- Finishes the opening at the top of a soft foam prosthetic foot, hides the raw foam edge and stops it tearing where the ankle goes in.
- Datum: the foam's flat rim and the centre of the opening.
- The opening is an oval a little fuller than an ellipse, about 91.7 × 53.7 mm. 4.5 mm below the rim a groove starts, about 2 mm deep all round, which slopes back to the wall by 8 mm down.
- Outside, the foam's rim measures about 103 × 64 mm.
- The ankle moves inside the opening: keep at least 86 × 50 mm clear.
- Pushed in by hand from above after the ankle is fitted. It then stays in, and the ankle comes out through it for service.
- It sees light knocks, sweat and rain, and trouser cloth rubs over it. 3,000 a year.

A part that snaps into soft foam and takes knocks wants a tough, slightly flexible plastic: polypropylene, injection moulded.

The flange is 104 × 64.6 mm, so it covers the foam edge, except at a small window over each barb. It slopes from a 2.4 mm crown to a 0.8 mm edge that cloth slides over. The skirt goes 8 mm down, is 1.5 mm thick and stands about 0.6 mm a side larger than the foam's mouth, so the stretched foam holds it without rattle. Inside, 89.6 × 51.6 mm stays clear at the narrow lower end.

Sixteen barbs project 1.3 mm into the groove. A barb is an undercut and would normally need slides. Here a 2.6 mm notch through the flange stands over each one, so fingers of the mould reach down and form its shoulder in a straight pull. Notches that ran right out through the flange's edge would leave sixteen strips of raw foam bare, each 2.6 mm wide. So they end on an oval of 96.4 × 58.4 mm, 0.3 mm past the barbs: a band at least 3 mm wide covers the foam's edge all round, and only a window about 1.6 mm wide over each barb stays open. Walls and notches have 1.5° of draft. Each barb tapers toward its lower end, which leads it into the foam.

The part in CadQuery (millimetres):

```python
"""Rim clip."""

import math
import cadquery as cq

RIM_FULLNESS = 2.15
CLIP_HALF_L, CLIP_HALF_W, OPENING_HALF_L, OPENING_HALF_W = 52, 32.3, 45, 26
CLIP_EDGE, CLIP_CROWN, CLIP_WALL, CLIP_DEPTH, CLIP_DRAFT = 0.8, 2.4, 1.6, 8, 1.5
BARB = 1.3
BARB_H = 3.5
BARB_RAMP = 2.5
NOTCH_X, NOTCH_W, NOTCH_PAST = (8, 22.5, 36, 44.5), 2.6, 0.3  # the notches end that much past the barbs
FAR = 60


def tan(degrees):
    return math.tan(math.radians(degrees))


def polar(r, degrees):
    return r * math.cos(math.radians(degrees)), r * math.sin(math.radians(degrees))


def oval(half_l, half_w, fullness, z=0):
    """A level oval, fuller than an ellipse."""
    points = []
    for k in range(32):
        c, s = polar(1, 180 + k * 360 / 32)
        r = (abs(c) ** fullness + abs(s) ** fullness) ** (-1 / fullness)
        points.append(cq.Vector(half_l * r * c, half_w * r * s, z))
    return cq.Wire.assembleEdges([cq.Edge.makeSpline(points, periodic=True, parameters=list(range(33)))])


def loft(sections, ruled=False):
    return cq.Workplane(obj=cq.Solid.makeLoft(sections, ruled))


def rim_section(z, grown):
    """The opening's oval, grown by that much, at a height over the foam's rim."""
    return oval(OPENING_HALF_L + grown, OPENING_HALF_W + grown, RIM_FULLNESS, z=z)


def drafted(z, grown):
    return rim_section(z, grown + z * tan(CLIP_DRAFT))


def barb_sections():
    """A barb from the flange down: its stem, its shoulder and its lead-in."""
    shoulder = BARB_H - CLIP_DEPTH
    return [rim_section(CLIP_CROWN + 1, CLIP_WALL - 0.1), rim_section(shoulder, CLIP_WALL + 0.05), rim_section(shoulder - 0.3, CLIP_WALL + BARB),
            rim_section(BARB_RAMP - CLIP_DEPTH, CLIP_WALL + BARB - 0.05), rim_section(-CLIP_DEPTH, CLIP_WALL)]


def notch_slabs():
    """The notches, right across the clip; they narrow downward by the draft."""
    slabs = cq.Workplane("XZ", origin=(0, FAR, 0))
    for x in [side * x for x in NOTCH_X for side in (-1, 1)]:
        slabs = slabs.polyline([(x + side * (NOTCH_W / 2 + z * tan(CLIP_DRAFT)), z) for side, z in ((-1, -2 * CLIP_DEPTH), (1, -2 * CLIP_DEPTH), (1, CLIP_DEPTH), (-1, CLIP_DEPTH))]).close()
    return slabs.extrude(2 * FAR)


def clip_barbs():
    below = cq.Workplane("XY").workplane(offset=-FAR).box(3 * FAR, 3 * FAR, FAR, centered=(True, True, False))
    return loft(barb_sections(), ruled=True).intersect(notch_slabs()).intersect(below)


def clip_opening():
    return loft([drafted(CLIP_CROWN + 1, 0), drafted(-CLIP_DEPTH - 1, 0)])


def clip_notches():
    """Windows in the flange, through which the mould forms the barbs; they end just past these, so that a closed band covers the foam's edge."""
    return (
        notch_slabs()
        .cut(loft(barb_sections(), ruled=True))
        .intersect(loft([drafted(z, CLIP_WALL + BARB + NOTCH_PAST) for z in (CLIP_CROWN, -1)]))
    )


flange = loft([oval(CLIP_HALF_L, CLIP_HALF_W, RIM_FULLNESS), oval(CLIP_HALF_L - 0.1, CLIP_HALF_W - 0.1, RIM_FULLNESS, z=CLIP_EDGE), rim_section(CLIP_CROWN, CLIP_WALL - 0.4)], ruled=True)
wall = loft([drafted(0, CLIP_WALL - 0.1), drafted(-CLIP_DEPTH, CLIP_WALL - 0.1)])

result = (
    flange
    .union(wall)
    .cut(clip_notches())
    .union(clip_barbs())
    .cut(clip_opening())
)
```
